Please design the contact that brings pack voltage, up to 750 V DC at under 1 mA, from a plug to a circuit board. Each controller has three in a row, 11.4 mm apart, so we need 90,000 a year.

Take the board's top face as z 0. The board is 1.6 mm thick with a 1.8 mm plated hole, and the joint is soldered; keep within 4 mm below z 0. A plastic holder has a floor at z 7.5 with a 1.485 mm bore, 3 mm deep, and the contact is pressed in from above. The plug's socket takes a 1.5 mm round pin up to z 14.

If the plug's 75 N push all fell on the contacts, each would see 25 N downwards. Metal parts of neighbours must stay 7 mm apart. Surroundings: -40 to 85 °C, dry.

A straight 1.5 mm pin does nearly everything here; it only needs a stop so that the plug's push doesn't drive it through the holder. A collar of 2.6 × 0.8 mm at z 7.5 gives that stop. Its bearing face is 3.5 mm², so 25 N presses with 7 MPa. Neighbouring collars stay 11.4 - 2.6 = 8.8 mm apart.

At 90,000 a year, cold heading from brass C260 wire beats turning, which would cut away over half of a 2.6 mm bar. The collar takes about 2.4 mm of wire, 1.6 diameters, so one blow can upset it without buckling.

The tail ends at z -3.2, 1.6 mm beyond the board, for a full solder fillet. Both ends taper over 0.6 mm to find socket and hole. The seat is knurled to grip the bore, and tin over nickel keeps the pin solderable.

The model, in FreeCAD:

```python
"""Sense pin."""

import FreeCAD as App
import Part
from FreeCAD import Vector

TAIL, TIP = 3.2, 0.6
SENSE_FLOOR = 7.5
SENSE_PIN_D, SENSE_PIN_TOP = 1.5, 14
COLLAR_D = 2.6
COLLAR_H = 0.8


def sense_pin_profile():
    r, collar = SENSE_PIN_D / 2, COLLAR_D / 2
    return [(0, -TAIL), (r - TIP / 2, -TAIL), (r, TIP - TAIL), (r, SENSE_FLOOR), (collar, SENSE_FLOOR), (collar, SENSE_FLOOR + COLLAR_H),
            (r, SENSE_FLOOR + COLLAR_H), (r, SENSE_PIN_TOP - TIP), (r - TIP / 2, SENSE_PIN_TOP), (0, SENSE_PIN_TOP)]


points = [Vector(x, 0, z) for x, z in sense_pin_profile()]
profile = Part.Face(Part.makePolygon(points + points[:1]))
pin = profile.revolve(Vector(0, 0, 0), Vector(0, 0, 1), 360)

result = pin
Part.show(result)
```
